This pinion drives the waist of a welding robot. It sits on a servo motor's shaft and turns a hardened wheel of 82 teeth, module 1.25, 20° pressure angle, at 65 mm between centres.

Heights are from the motor's mounting face. The shaft is 14 mm in diameter, with a shoulder at 4 mm and its end at 22 mm. It has a 5 mm wide key, standing 2 mm proud, and an M4 thread in its end for a screw with a 19 × 3 mm washer. The wheel's teeth lie from 17 to 27 mm. The pinion goes in through a 32 mm hole together with the motor, and the next part begins at 31 mm.

Peak torque is 6.4 N m, reversing, at up to 4,040 rpm, in grease. Tolerances may bring the centres 0.12 mm closer, and the gears must not bind. We build 600 robots a year.

The centres fix the teeth: 2 × 65 / 1.25 = 104, less 82 leaves 22. The tip circle is 30 mm and passes the 32 mm hole.

Peak force is 6.4 / 0.01375 = 465 N. On the wheel's 10 mm width that makes about 110 MPa at the tooth root, reversing, so I choose 16MnCr5, case-hardened to match the wheel. The teeth are 12 mm wide, from 16 to 28 mm, and overlap the wheel by 1 mm at each side. Thinning them by 0.07 mm, as on the wheel, lets the centres close by 0.19 mm before they bind.

The hub is 23 mm in diameter, less than the 24.4 mm root circle, so the hob runs out freely. A 20 mm recess in the end takes the washer. The bore ends at 22.5 mm, half a millimetre past the shaft, so the washer clamps the pinion against the shoulder. The blank is turned, the keyway broached, the teeth hobbed, and the bore ground after hardening.

The model, in build123d:

```python
"""Waist pinion."""

import math
from typing import NamedTuple
from build123d import *

LEAD_IN = 0.5


class Servo(NamedTuple):
    """Short robot servo with brake and encoder, on the usual 60, 80 or 100 square flange. Flange, stack and brake end so far behind the mounting face."""
    side: float
    corners: float
    bolt_circle: float
    pilot: float
    flange: float
    stack: float
    brake: float
    shaft_d: float
    shaft_l: float
    watts: int
    grams: int


WAIST_SERVO = Servo(80, 105, 90, 70, 10, 72, 100, 14, 22, 1000, 2900)
MODULE = 1.25
PINION_TEETH = 22
BACKLASH = 0.07  # off each gear: the centres may close by 0.19, of which spigots and hardening take 0.12
PINION_HUB, PINION_FACE, KEY_W = (23, 4), (16, 28), 5  # from the motor's face
UNIT = {"x": Vector(1, 0, 0), "y": Vector(0, 1, 0), "z": Vector(0, 0, 1)}
CUT = Mode.SUBTRACT


def plane(axis, at=0):
    """The sketch plane across an axis. Its coordinates are (y, z), (x, z) or (x, y)."""
    return {"x": Plane.YZ.offset(at), "y": Plane.XZ.offset(-at), "z": Plane.XY.offset(at)}[axis]


def point(axis, at, spot=(0, 0)):
    return plane(axis, at).from_local_coords(spot)


def facing(axis, at, way, spot=(0, 0)):
    """The place of a part that stands on a face and points along an axis."""
    return Plane(point(axis, at, spot), plane(axis).x_dir, UNIT[axis] * way).location


def joined(bends):
    """A face through (point,) corners and (start, middle, end) arcs, with lines between."""
    edges = [Edge.make_three_point_arc(*b) for b in bends if len(b) == 3]
    edges += [Edge.make_line(a[-1], b[0]) for a, b in zip(bends, bends[1:] + bends[:1]) if (a[-1] - b[0]).length > 1e-6]
    face = Face(Wire(edges))
    return face if face.normal_at().Z > 0 else -face


def outline(corners):
    """A polygon of (u, v) corners; a third number rounds that corner."""
    bends = []
    for before, here, after in zip(corners[-1:] + corners[:-1], corners, corners[1:] + corners[:1]):
        p, r = Vector(*here[:2]), sum(here[2:])
        a, b = (Vector(*before[:2]) - p).normalized(), (Vector(*after[:2]) - p).normalized()
        half = math.radians(a.get_angle(b)) / 2
        bends.append((p + a * (r / math.tan(half)), p + (a + b).normalized() * (r / math.sin(half) - r), p + b * (r / math.tan(half))) if r else (p,))
    return joined(bends)


def oblong(u0, u1, v0, v1, r=0, inset=0):
    u0, u1, v0, v1 = u0 + inset, u1 - inset, v0 + inset, v1 - inset
    return outline([(u0, v0, r), (u1, v0, r), (u1, v1, r), (u0, v1, r)])


def disc(r, centre=(0, 0)):
    return Face(Wire.make_circle(r, Plane(centre)))


def edges_at(shape, axis, at):
    return [e for e in shape.edges() if all(abs((e @ t).dot(UNIT[axis]) - at) < 1e-3 for t in (0, 0.4, 1))]


def prism(face, axis, start, end, draft=0, edge=0):
    """A sketch extruded along an axis, narrowing by its draft, with its end's edge rounded."""
    way, face = UNIT[axis] * (end - start), plane(axis, start) * face
    face = face if face.normal_at().dot(way) > 0 else -face
    solid = Solid.extrude_taper(face, way, draft) if draft else Solid.extrude(face, way)
    return solid.fillet(edge, edges_at(solid, axis, end)) if edge else solid


def turned(profile, axis="z", centre=(0, 0)):
    """A profile of (radius, place along the axis) revolved."""
    return facing(axis, 0, 1, centre) * Solid.revolve(Plane.XZ * outline(profile), 360, Axis.Z)


def broken(profile, size=LEAD_IN):
    """An anticlockwise profile with its square outside corners chamfered."""
    out = []
    for before, here, after in zip(profile[-1:] + profile[:-1], profile, profile[1:] + profile[:1]):
        a, b = Vector(*before[:2]) - Vector(*here[:2]), Vector(*after[:2]) - Vector(*here[:2])
        square = len(here) == 2 and here[0] > 0 and abs(a.dot(b)) < 1e-9 and a.cross(b).Z < 0 and min(a.length, b.length) > 2 * size
        out += [(here[0] + size * e.X / e.length, here[1] + size * e.Y / e.length) for e in (a, b)] if square else [here]
    return out


def gear_outline(module, teeth):
    """Involute teeth of 20 degrees, one of them on +x."""
    pitch = module * teeth / 2
    base, root, tip = pitch * math.cos(math.radians(20)), pitch - 1.25 * module, pitch + module
    involute = lambda r: math.tan(math.acos(min(base / r, 1))) - math.acos(min(base / r, 1))
    half = lambda r: (math.pi * module / 2 - BACKLASH) / (2 * pitch) + involute(pitch) - involute(r)
    low, bends = max(base, root), []
    for k in range(teeth):
        at = lambda r, side: Vector(r, 0).rotate(Axis.Z, 360 * k / teeth + side * math.degrees(half(r)))
        flanks = [(at(low, -1), at(pitch, -1), at(tip, -1)), (at(tip, 1), at(pitch, 1), at(low, 1))]
        bends += [(at(root, -1),), *flanks, (at(root, 1),)] if root < base else flanks
    return joined(bends)


PINION_BLANK = broken([(WAIST_SERVO.shaft_d / 2, PINION_HUB[1]), (PINION_HUB[0] / 2, PINION_HUB[1]), (PINION_HUB[0] / 2, PINION_FACE[0]),
                       (MODULE * (PINION_TEETH / 2 + 1), PINION_FACE[0]), (MODULE * (PINION_TEETH / 2 + 1), PINION_FACE[1]),
                       (10, PINION_FACE[1]), (10, WAIST_SERVO.shaft_l + 0.5), (WAIST_SERVO.shaft_d / 2, WAIST_SERVO.shaft_l + 0.5)], 0.3)
KEYWAY_TO = WAIST_SERVO.shaft_d / 2 + 2.3  # DIN 6885, 5 x 5 key

with BuildPart() as pinion:
    add(turned(PINION_BLANK))
    add(prism((disc(30) - gear_outline(MODULE, PINION_TEETH)).face(), "z", 0, 30), mode=CUT)
    add(prism(oblong(0, KEYWAY_TO, -KEY_W / 2, KEY_W / 2), "z", 0, 30), mode=CUT)

result = pinion.part
```
